A 1.3 kg fan hangs from the middle of a flat steel lid, 1.5 mm thick and 400 mm wide. Left as it is, the lid could hum with the fan. Design a stiffener for its underside, one for each side of the motor.

- The lid is held to a plastic box along its two long edges, so it bends across its width.
- The motor is 72 mm in diameter, centred on the lid.
- The fan's wheel turns 18 mm below the lid and must never be touched.
- Air slots in the lid begin 117 mm from the centre and must stay open.
- Inside, the box is 371 mm wide.
- It must stay fixed for life under vibration, with nothing that can work loose above the wheel.

Depth gives stiffness, but the wheel allows less than 18 mm of it. An angle with a 14 mm leg leaves 4 mm above the wheel.

It is laser-cut from 1.5 mm galvanised steel with one bend. Being the same metal as the lid, it can be spot-welded, so there are no screws to drop into the fan. The 16 mm foot is wide enough for the welds and, with the leg set just outside the motor, ends far short of the air slots.

The gain is large for so small a part. The angle alone has a second moment of area of about 760 mm⁴; a 100 mm wide strip of the flat lid has 100 × 1.5³ / 12 = 28 mm⁴.

At 360 mm long it spans nearly the whole lid and leaves about 5 mm to the box at each end. Whether the hum is gone at every fan speed is still to be tested.

The part in CadQuery (millimetres):

```python
"""Lid rib. One on each side of the motor is meant to keep the lid's natural frequencies above the fan's top speed.

z = 0 is the lid's underside, and y runs across the lid's width. x = 0 is the leg's face toward the motor, 40 from the lid's centre;
the foot points away from the motor. The second rib is turned half round.
"""

import cadquery as cq

STEEL = 1.5
LID_RIB_L = 360
LID_RIB_H = 14

# The section of bent sheet
angle = (
    cq.Workplane("XZ")
    .polyline([
        (LID_RIB_H + 2, 0),
        (0, 0),
        (0, -LID_RIB_H),
        (STEEL, -LID_RIB_H),
        (STEEL, -STEEL),
        (LID_RIB_H + 2, -STEEL),
    ])
    .close()
    .extrude(LID_RIB_L / 2, both=True)
)

# The bend, outside and inside
angle = angle.edges("<X and >Z").fillet(2 * STEEL)
angle = angle.edges(cq.selectors.NearestToPointSelector((STEEL, 0, -STEEL))).fillet(STEEL)

result = angle
```
